A camera drone stands on two skids. The legs that join them to the hub's rails are to be designed, one pair ahead of the hub and one behind.

Datum: the floor and the aircraft's centreline, in the legs' own middle plane.
- Rails: plain 10 mm tubes, 30 mm to each side and 200 mm up, running fore and aft.
- Skids: 6 mm tubes, 139 mm to each side and 12 mm up, parallel to the rails.
- The hub's underside is 209 mm up.
- Toward the hub, a rubber grommet on each rail begins 10.5 mm from the middle plane. The legs should rest against it.
- Rough landing: 50 N up and 15 N sideways on one foot.
- Legs must lock to the rails without marks or holes to line up, and come off for repair.
- Low mass, low tooling cost. Two pairs per aircraft, 6,000 pairs a year.

One flat moulding holds both legs and the bridge between them, and the same mould serves front and rear. PA6-GF30 gives the stiffness.

The foot lies 109 mm outboard of the rail and 188 mm below it, so 50 N up and 15 N outward bend the bridge with 5.5 + 2.8 = 8.3 N m. I put the material at the edges: 3.5 mm flanges, 10 mm wide, with open windows between them, a 2.6 mm rib on the centreline and a 3.8 mm rib at each knee. The flanges thin to 2.7 mm under the slots below the hubs, and to 2.3 mm beside the teardrops below the knees. The flanges bend locally beside the windows, which a load test must check. Grooves core out the solid shins to a 3 mm web.

The hubs are 21 mm long, so they just reach the grommets, and are reamed to 10.1 mm to slide on the rails. An M2.5 set screw in a heat-set insert, driven from below, bites the plain rail anywhere.

Each foot is an eye, 14 mm wide and open downward. Landing presses the skid into the closed half, while two barbs at the 5 mm mouth stay sprung against the 6 mm tube and take up its tolerance.

CAD program (CadQuery, mm):

```python
"""Arch. A pair of legs, lying in the xy plane with the floor at y = 0; +z faces the middle of the frame."""

import math
import cadquery as cq

DRAFT = 1
LEAD_IN = 0.3
RAIL_D = 10
RAIL_X = 30
RAIL_Z = 200
HANGER_Y = 41.5
HANGER_T = 3
GROMMET_LIP = 1.5
SKID_D = 6
SKID_X = 139
FOAM_D = 24
SKID_Z = FOAM_D / 2
EYE_D, LIP_REACH, LIP_FLARE, LIP_T = 10, 5.4, 0.7, 1.5
EYE_SEAT, EYE_MOUTH, EYE_PRELOAD = 5.95, 5, 0.1  # the two barbs of an eye stay sprung against the skid
ARCH_Y, ARCH_W, FOOT_W = 55, 10, 14
ANKLE = [(3.6, 3), (1.9, 11)]
ARCH_OUTER = [(141.5, 16), (139.5, 66), (122, 122), (106, 151), (101, 158), (35, 208)]
ARCH_INNER = [(0, 187), (30, 184), (66, 168), (113, 121), (135, 65), (137, 16)]
ARCH_HUB_D, ARCH_FLANGE, ARCH_RIB, ARCH_CORNER = 15.5, 3.5, 2.6, 3.5
ARCH_BORE = 10.1  # slides on the rail
ARCH_HUB_L = 2 * (ARCH_Y - HANGER_Y - HANGER_T / 2 - GROMMET_LIP)
LOCK_OFFSET, LOCK_BOSS_W, LOCK_SEAT = 7, 7.5, 9.5  # the boss of the set screw that locks each hub on its rail
INSERT_D = 3.5
FLUTE, FLUTE_W, FLUTE_WEB = [(121.5, 115), (131.5, 92), (137, 66)], 1.8, 3
HUB_WEB, HUB_SLOT, HUB_SLOT_Z, HUB_SLOT_TILT = 12, (8, 3), 188.3, -11  # the web under each hub, and the slot that cores it
KNEE_RIB, KNEE_DROP = (97, 147.5), [(119, 119.5, 1.2), (103, 143, 3.6)]
OVERRUN = 10  # the bridge is drawn this far past the middle, then trimmed square


def funnel(d):
    """The lead-in of a bore of d whose mouth lies at z = 0 and looks up."""
    return cq.Solid.makeCone(d / 2 - LEAD_IN, d / 2 + LEAD_IN, 2 * LEAD_IN, cq.Vector(0, 0, -2 * LEAD_IN))


def foot_body():
    """The outside of an open eye for a skid, with its two lips toward -y and the ankle above it, all drafted."""
    neck, lip = EYE_MOUTH / 2 + LIP_T, EYE_MOUTH / 2 + LIP_FLARE + LIP_T
    root = neck - SKID_D / 2 * (lip - neck) / (LIP_REACH - SKID_D / 2)  # the lips' sides, carried up into the eye
    lips = [(-root, 0), (-lip, -LIP_REACH), (lip, -LIP_REACH), (root, 0)]
    ankle = [*ANKLE, *[(-x, y) for x, y in reversed(ANKLE)]]
    return (
        cq.Workplane("XY")
        .circle(EYE_D / 2)
        .extrude(FOOT_W / 2, taper=DRAFT)
        .union(cq.Workplane("XY").polyline(lips).close().extrude(FOOT_W / 2, taper=DRAFT))
        .union(cq.Workplane("XY").polyline(ankle).close().extrude(FOOT_W / 2, taper=DRAFT))
    )


def eye_opening():
    """The eye's half-round seat, the two barbs past the skid's centre, and the flared mouth."""
    r, throat, barb = EYE_SEAT / 2, EYE_MOUTH / 2, SKID_D / 2 - EYE_PRELOAD
    side = [(throat, -math.sqrt(barb**2 - throat**2)), (throat, -SKID_D / 2), (throat + LIP_FLARE, -LIP_REACH)]
    return (
        cq.Workplane("XY")
        .moveTo(-r, 0)
        .threePointArc((0, r), (r, 0))
        .polyline([*side, *[(-x, y) for x, y in reversed(side)]], includeCurrent=True)
        .close()
        .extrude(FOOT_W / 2)
    )


def tangent_arcs(points, way):
    """Arcs through the points, each tangent to the one before; the first sets off along way."""
    arcs, way = [], cq.Vector(*way)
    for start, end in zip(points, points[1:]):
        arcs.append(cq.Edge.makeTangentArc(cq.Vector(*start), way, cq.Vector(*end)))
        way = arcs[-1].tangentAt(1)
    return arcs


def arch_outline():
    """One leg with half the bridge, seen along the skids."""
    middle = [
        ARCH_OUTER[-1],
        (-OVERRUN, ARCH_OUTER[-1][1]),
        (-OVERRUN, ARCH_INNER[0][1]),
        ARCH_INNER[0],
    ]
    return cq.Wire.assembleEdges(
        [
            *tangent_arcs(ARCH_OUTER, (0, 1)),
            *[cq.Edge.makeLine(cq.Vector(*a), cq.Vector(*b)) for a, b in zip(middle, middle[1:])],
            *tangent_arcs(ARCH_INNER, (1, 0)),
            cq.Edge.makeLine(cq.Vector(*ARCH_INNER[-1]), cq.Vector(*ARCH_OUTER[0])),
        ]
    )


def arch_windows(lean):
    """Two windows between the flanges, on either side of the rail's hub, a slot under it, and a teardrop below the knee.

    All of them are grown by lean.
    """
    big = 400
    bridge = (
        cq.Sketch()
        .face(arch_outline())
        .push([(0, KNEE_DROP[0][1] - big / 2)])
        .rect(big, big, mode="s")
        .reset()
    )
    between_flanges = bridge.wires().val().offset2D(-ARCH_FLANGE, "intersection")[0]
    below_knee = big / 2 * math.sqrt(0.5)
    bays = (
        cq.Sketch()
        .face(between_flanges)
        .push([(ARCH_RIB / 2 - big / 2, RAIL_Z)])
        .rect(big, big, mode="s")
        .reset()
        .push([(KNEE_RIB[0] + below_knee, KNEE_RIB[1] - below_knee)])
        .rect(big, big, angle=45, mode="s")
        .reset()
        .push([(RAIL_X, RAIL_Z)])
        .rect(ARCH_RIB, 3 * ARCH_HUB_D, mode="s")
        .circle(RAIL_D / 2 + ARCH_RIB + LEAD_IN, mode="s")
        .reset()
        .push([(RAIL_X, RAIL_Z - ARCH_HUB_D)])
        .rect(HUB_WEB, 2 * ARCH_HUB_D, mode="s")
        .reset()
        .clean()
    )
    windows = cq.Sketch()
    for bay in bays.faces().vals():
        for core in bay.outerWire().offset2D(-ARCH_CORNER, "intersection"):
            windows.face(core.offset2D(ARCH_CORNER + lean)[0])
    windows.face(teardrop(*[(x, y, r + lean) for x, y, r in KNEE_DROP]))
    length, width = HUB_SLOT
    return (
        windows.push([(RAIL_X, HUB_SLOT_Z)])
        .slot(length - width, width + 2 * lean, angle=HUB_SLOT_TILT)
        .reset()
    )


def teardrop(small, large):
    """Two circles (x, y, radius) and what lies between them."""
    way = math.atan2(large[1] - small[1], large[0] - small[0])
    turn = math.acos((small[2] - large[2]) / math.dist(small[:2], large[:2]))

    def rim(circle, angle):
        x, y, r = circle
        return (x + r * math.cos(angle), y + r * math.sin(angle))

    return (
        cq.Workplane("XY")
        .moveTo(*rim(small, way + turn))
        .threePointArc(rim(small, way + math.pi), rim(small, way - turn))
        .lineTo(*rim(large, way - turn))
        .threePointArc(rim(large, way), rim(large, way + turn))
        .close()
        .val()
    )


# one half of a leg, from the parting plane z = 0 up
leg = (
    cq.Workplane("XY")
    .placeSketch(cq.Sketch().face(arch_outline()))
    .extrude(ARCH_W / 2, taper=DRAFT)
    .intersect(cq.Workplane("XY").box(300, 300, 2 * ARCH_W, centered=(False, False, True)))
)
windows = (
    cq.Workplane("XY", origin=(0, 0, ARCH_W / 2))
    .placeSketch(arch_windows(ARCH_W / 2 * math.tan(math.radians(DRAFT))))
    .extrude(-ARCH_W / 2, taper=DRAFT)
)
flute = (  # cores out the shin
    cq.Workplane("XY", origin=(0, 0, ARCH_W / 2))
    .moveTo(*FLUTE[0])
    .threePointArc(FLUTE[1], FLUTE[2])
    .wire()
    .offset2D(FLUTE_W / 2)
    .extrude((FLUTE_WEB - ARCH_W) / 2, taper=DRAFT)
)
hub = (
    cq.Workplane("XY", origin=(RAIL_X, RAIL_Z, 0))
    .circle(ARCH_HUB_D / 2)
    .extrude(ARCH_HUB_L / 2, taper=DRAFT)
)
arch = (
    leg.cut(windows)
    .cut(flute)
    .union(hub)
    .union(foot_body().translate((SKID_X, SKID_Z, 0)))
    .cut(eye_opening().translate((SKID_X, SKID_Z, 0)))
    .cut(cq.Workplane(obj=funnel(SKID_D)).translate((SKID_X, SKID_Z, FOOT_W / 2)))
    .copyWorkplane(cq.Workplane("XY", origin=(0, 0, ARCH_HUB_L / 2)))
    .pushPoints([(RAIL_X, RAIL_Z)])
    .cskHole(ARCH_BORE, RAIL_D + 2 * LEAD_IN, 90)
)
arch = arch.mirror("XY", (0, 0, 0), union=True)

lock_boss = cq.Workplane("XY", origin=(RAIL_X, RAIL_Z - LOCK_SEAT, ARCH_W / 2)).box(
    LOCK_BOSS_W, LOCK_SEAT - RAIL_D / 2 - 1, (ARCH_HUB_L - ARCH_W) / 2, centered=(True, False, False)
)
insert_hole = (
    cq.Workplane("XZ", origin=(RAIL_X, RAIL_Z - LOCK_SEAT, LOCK_OFFSET))
    .circle(INSERT_D / 2)
    .extrude(-LOCK_SEAT)
)
arch = arch.union(lock_boss).cut(insert_hole)

result = arch.mirror("YZ", (0, 0, 0), union=True)
```
